- Ties a plastic ladder lock to the cloth sleeve of a leg unit. The unit hangs from a hip belt by a strap through that lock.
- Datum: the sleeve's outer face, and the lock's middle bar as height zero.
- The lock's lowest bar: 3.2 mm in diameter, 26 mm long between the cheeks, centred 2.7 mm off the sleeve and 9 mm down.
- The lock must stay put on the sleeve but be free to tilt about that bar.
- Sleeve: cloth, 46 mm wide, with room for stitching below the lock.
- Load: the leg unit weighs about 0.9 kg; staff may carry the whole 2.4 kg set by one leg, so 24 N.
- Rain, sweat, daily handling.
- 2,000 a year.

A loop of webbing is the simplest hinge for the lock: it holds the bar and lets it tilt. The webbing is 25 wide, which leaves 0.5 to each cheek, and 1 thick. It is laser-cut, so its ends are sealed against fraying.

Following the strip from its lower end:

1. 38 mm lies flat on the sleeve and is sewn down. Over 38 × 25 mm, 24 N is little for the stitches.
2. It turns round the bar with an inner radius of 1.7 against the bar's 1.6, so the lock tilts but does not rattle.
3. It comes back down against itself and is sewn over a lap of 6 mm, which closes the loop.
4. The last 17 mm stands off from the sleeve as a free end.

The blank is a plain strip about 80 mm long, the same for either leg.

CAD program (build123d, mm):

```python
"""Hanger tail. X points out from the sleeve and Z up it: the sleeve's outer face is at X = 17, and the lock's middle bar at Z = 156."""

from math import cos, radians, sin
from build123d import *

WEBBING = 1
SLEEVE_IN = (16, 44)
SLEEVE_T = 1
HANGER_W, LOCK_AT, BAR_D = 25, 156, 3.2
LOCK_EYE = (2.7, -9)
TAIL_SEAM, TAIL_LAP, TAIL_TAB = 38, 6, 17  # the loop that holds the lock: sewn to the sleeve, sewn to itself, and standing off


def polar(r, angle):
    return r * cos(radians(angle)), r * sin(radians(angle))


def walk(start, heading, moves, thick):
    """Stations (point, heading) along a strip's middle. A move is a length, or (angle, inner radius) turning left."""
    stations = [(Vector(start), heading)]
    for move in moves:
        point, way = stations[-1]
        if isinstance(move, tuple):
            r = (move[1] + thick / 2) * (1 if move[0] > 0 else -1)
            stations.append((point + Vector(polar(r, way + 90)) - Vector(polar(r, way + move[0] + 90)), way + move[0]))
        else:
            stations.append((point + Vector(polar(move, way)), way))
    return stations


def closing(gap, thick):
    """Moves that bring a strap's end down across the gap of its loop, to be sewn to itself."""
    return [(-30, 3), 2 * (gap - 0.1) - 4 * (3 + thick / 2) * (1 - cos(radians(30))), (30, 3)]


def ribbon(start, heading, moves, thick):
    """The edge view of a bent strip."""
    stations = walk(start, heading, moves, thick)
    beside = lambda station, way: station[0] + Vector(polar(way * thick / 2, station[1] + 90))
    edges = [Edge.make_line(beside(s, -1), beside(s, 1)) for s in (stations[0], stations[-1])]
    for a, b, move in zip(stations, stations[1:], moves):
        for way in (-1, 1):
            if isinstance(move, tuple):
                edges.append(Edge.make_three_point_arc(beside(a, way), beside(walk(*a, [(move[0] / 2, move[1])], thick)[1], way), beside(b, way)))
            else:
                edges.append(Edge.make_line(beside(a, way), beside(b, way)))
    return Face(Wire.combine(edges)[0])


def tail_path():
    """In the sleeve's frame, x outward and y along it: up the sleeve, round the lock's lowest bar, and down again."""
    eye = LOCK_EYE[0] - WEBBING
    moves = [TAIL_SEAM, (-180, eye), *closing(2 * eye, WEBBING), TAIL_LAP, (85, BAR_D / 2), TAIL_TAB]
    return (SLEEVE_IN[0] + SLEEVE_T + WEBBING / 2, LOCK_AT + LOCK_EYE[1] - TAIL_SEAM), 90, moves, WEBBING


with BuildPart() as tail:
    extrude(Plane.XZ * ribbon(*tail_path()), HANGER_W / 2, both=True)

result = tail.part
```
